A ring of UV-C lamps on a robot stands round a hollow core that holds up the tower's head and hides the ballasts. Design that core.

- Datum: the tower's axis and the lower seat plate. The upper plate's underside is 1,027 mm above it.
- Four screws pull the plates together on the core with 3,750 N each.
- Inside stand four bars whose corners reach 57.4 mm from the axis. Soft pads on them reach 61.5 mm and should be lightly squeezed.
- Outside, eight lamps come within 69 mm of the axis. Keep at least 3 mm from them.
- A person may push the head sideways with 100 N; the joint at the foot must not open.
- An earth wire needs an M4 fixing near the top, midway between two bars.
- Cooling air rises inside. The outside stands in full UV-C.
- One per robot, 200 a year.

Between the pads at 61.5 mm and the lamps at 69 mm there is room for a standard tube: 130 mm outside with a 4 mm wall. It squeezes the pads by 0.5 mm and clears the lamps by 4 mm.

I choose aluminium 6063-T6, sawn to 1,027 mm and anodised. UV-C would embrittle most plastics here.

The clamp of 15 kN on 1,583 mm² gives 9.5 MPa. It also keeps the foot shut. The section's modulus over its area is 30.6 mm, so the joint opens only at 15,000 N × 30.6 mm = 459 N m. A push of 100 N, even 0.15 m above the column's top, makes 118 N m.

Both ends are cut square, since the plates bear on the rim all round. One 4.5 mm hole through one wall, 19 mm below the top, takes the earth screw. The anodising is masked there, as it would insulate.

CAD program (build123d, mm):

```python
"""Column."""

import math
from build123d import *

UP = (Align.CENTER, Align.CENTER, Align.MIN)
CLEAR = {3: 3.4, 4: 4.5, 5: 5.5, 6: 6.6, 8: 9}  # ISO 273 medium
SKIN = 3
TOP_Z = 420
COLUMN_D = 130
COLUMN_WALL = 4
COLUMN_TOP = 1444
FRAME_TURN = 22.5
COLUMN_STUD_Z = COLUMN_TOP - 19
EARTH_TURN = FRAME_TURN + 90
MIDDLE_TOP = TOP_Z - SKIN


def polar(radius, angle, x=0, y=0):
    return x + radius * math.cos(math.radians(angle)), y + radius * math.sin(math.radians(angle))


def rod(diameter, start, end, mode=Mode.ADD):
    """A cylinder along z in the open part."""
    with Locations((0, 0, start)):
        Cylinder(diameter / 2, end - start, align=UP, mode=mode)


def bore(diameter, start, end):
    rod(diameter, start, end, Mode.SUBTRACT)


def tube(outer, inner, length):
    with BuildPart() as part:
        rod(outer, 0, length)
        bore(inner, 0, length)
    return part.part


with BuildPart() as column:
    add(tube(COLUMN_D, COLUMN_D - 2 * COLUMN_WALL, COLUMN_TOP - MIDDLE_TOP))
    with Locations(Plane((0, 0, COLUMN_STUD_Z - MIDDLE_TOP), z_dir=polar(1, EARTH_TURN))):  # for its earth stud
        bore(CLEAR[4], 0, COLUMN_D)

result = column.part
```
